Inside a slim basin mixer, one part must join two supply hoses to the cartridge above and lead mixed water to the spout. Datum: the column's axis and the top of two ledges in the body; "front" is toward the spout.

- Body: bore 24 mm up to 13, then 25 mm, both with lead-ins. The slot between the ledges is 5 deep and 17 wide, its flats 9.5 in front of the axis and 7.5 behind; its ends are on a 23.6 circle, its corners R7.5.
- Spout window: in front, 15 to 23.5 up.
- Cartridge: stands at 28 up. Inlets 6 mm, at 5.5 left and right, 4 behind; outlet 6 in front. Two 2.7 mm pegs, 2.3 long, at 7.5 left and right, 4.5 in front.
- Hoses: M8x1 tails 11 long, 11.5 apart, each with an O-ring at its root for a 9 mm gland; their shoulders meet this part 4 below datum.
- Holds 16 bar; must not go in the wrong way round. Hot and cold tap water; 3,000 a year.

Sealing at 16 bar against hoses and cartridge calls for machined faces, so I make this from silicon brass bar, CW724R: turned, then milled and drilled. C360 brass cuts more easily, but is wrong for a tap that people drink from: it holds about 3% lead, where the United States, for one, allow 0.25% on average over the wetted surfaces. CW724R holds 0.1% at most. The average takes in the tap's body too, so I ask its designer for an alloy with no more than 0.25% lead.

The body is 23.9 mm across below and 24.9 mm above, 0.1 mm under its bores. Two O-rings of 1.5 mm cord sit in grooves 1.15 mm deep, 9 and 26 mm up. Mixed water leaves between them through a 6 mm side port at 19.5 mm, opposite the spout window.

A tongue 4 mm high fills the off-centre slot with 0.2 mm of play all round. Turned half round, its front flat, 9.3 mm from the axis, meets the ledge at 7.5 mm, and the part stands 4 mm too high. The mistake is seen before the cartridge goes in.

The hose bores run up until they meet the inlet bores, which lie 4 mm further back. The thinnest wall under pressure, behind the lower groove, is about 1 mm; 1.6 MPa in an 8 mm bore stresses it to some 6 MPa.

CAD program (OpenSCAD, mm):

```openscad
/* Valve seat. It takes the hoses below and the cartridge above; its one-sided tongue between the body's ledges holds its outlet toward the spout.
z runs from the mixer's foot, so the top of the ledges, the brief's datum, is at z = 200; the front is toward -y.
Material: silicon brass CW724R, for its low lead, as drinking water runs through the part. */

$fn = 96;
eps = 0.01;

fitted = 0.8;
hose_ring = [6.5, 1.5];
ring_groove_w = 2;
ring_gap = fitted * hose_ring[1];
ring_lead = 0.4;
ring_lead_angle = 30;
tap_h = 254;
cartridge_d = 25;
cartridge_h = 20;
seat_t = 32;
nut_h = 6;
fine_pitch = 1;
seat_z = tap_h - nut_h - cartridge_h;
port_d = 6;
inlet_x = 5.5;
inlet_y = 4;
inlet_depth = 19;
outlet_d = 7;
outlet_y = -6;
outlet_depth = 12;
inlets = [[-inlet_x, inlet_y], [inlet_x, inlet_y]];
hose_d = 8;
hose_in = 11;
hose_z = seat_z - seat_t;
gland_d = 9;
gland_h = 3.5;
hose_pitch = 11.5;
hose_seats = [[-hose_pitch / 2, 0], [hose_pitch / 2, 0]];
lower_bore = 24;
seat_play = 0.1;
tongue_play = 0.2;
tongue_h = 4;
// the slot lies off centre, so that the seat goes home one way only
ledge_gap = 17;
gap_d = 23.6;
gap_r = 7.5;
gap_y = -1;
ledge_z = hose_z + tongue_h;
step_z = seat_z - 15;
outlet_z = seat_z - 8.5;
seat_grooves = [[cartridge_d, seat_z - 2], [lower_bore, step_z - 4]];  // [bore, height]
peg_d = 3;
peg_depth = 3;
pegs = [[-7.5, -4.5], [7.5, -4.5]];

upper = (cartridge_d - seat_play) / 2;
lower = (lower_bore - seat_play) / 2;

// Round bores from this height, upward if the depth is positive.
module bore(z, points, d, depth) {
    for (p = points)
        translate([p[0], p[1], z + depth])
            mirror([0, 0, depth > 0 ? 1 : 0])
                cylinder(d = d, h = abs(depth) + eps);
}

// A round piece from its half section [r, z].
module revolved(outline) {
    rotate_extrude() polygon(outline);
}

module ring(inner, outer, t) {
    linear_extrude(t)
        difference() {
            circle(d = outer);
            circle(d = inner);
        }
}

// A bore with a lead-in for an O-ring.
module seal_bore(d, depth) {
    revolved([
        [0, -eps], [d / 2 + ring_lead, -eps], [d / 2 + ring_lead, 0],
        [d / 2, ring_lead / tan(ring_lead_angle)], [d / 2, depth], [0, depth]
    ]);
}

// The slot that is milled between the ledges, true to the bores; its front flat lies further out than its rear one.
module ledge_slot(inset = 0) {
    // centres of the corner rounds
    rear_y = gap_y + ledge_gap / 2 - gap_r;
    front_y = gap_y - ledge_gap / 2 + gap_r;
    offset(r = gap_r - inset)
        intersection() {
            circle(r = gap_d / 2 - gap_r);
            translate([-gap_d / 2, front_y]) square([gap_d, rear_y - front_y]);
        }
}

module tongue() {
    lead_h = ring_lead / tan(ring_lead_angle);
    top = tongue_h + eps;
    translate([0, 0, hose_z])
        hull() {
            linear_extrude(top) ledge_slot(tongue_play + ring_lead);
            translate([0, 0, lead_h]) linear_extrude(top - lead_h) ledge_slot(tongue_play);
        }
}

module outlet() {
    translate([0, -cartridge_d / 2, outlet_z])
        rotate([-90, 0, 0])
            cylinder(d = port_d, h = cartridge_d / 2 + outlet_y);
}

difference() {
    union() {
        difference() {
            revolved([
                [0, ledge_z], [lower, ledge_z], [lower, step_z + 0.5],
                [upper, step_z + 2], [upper, seat_z], [0, seat_z]
            ]);
            for (g = seat_grooves)
                translate([0, 0, g[1] - ring_groove_w / 2])
                    ring(g[0] - 2 * ring_gap, g[0], ring_groove_w);
        }
        tongue();
    }

    for (p = hose_seats)
        translate([p[0], p[1], hose_z]) seal_bore(gland_d, gland_h);
    bore(hose_z, hose_seats, hose_d, hose_in + 2);
    bore(hose_z, hose_seats, hose_d - fine_pitch, hose_in + 5);

    bore(seat_z, inlets, port_d, -inlet_depth);
    bore(seat_z, pegs, peg_d, -peg_depth);
    bore(seat_z, [[0, outlet_y]], outlet_d, -outlet_depth);
    outlet();
}
```
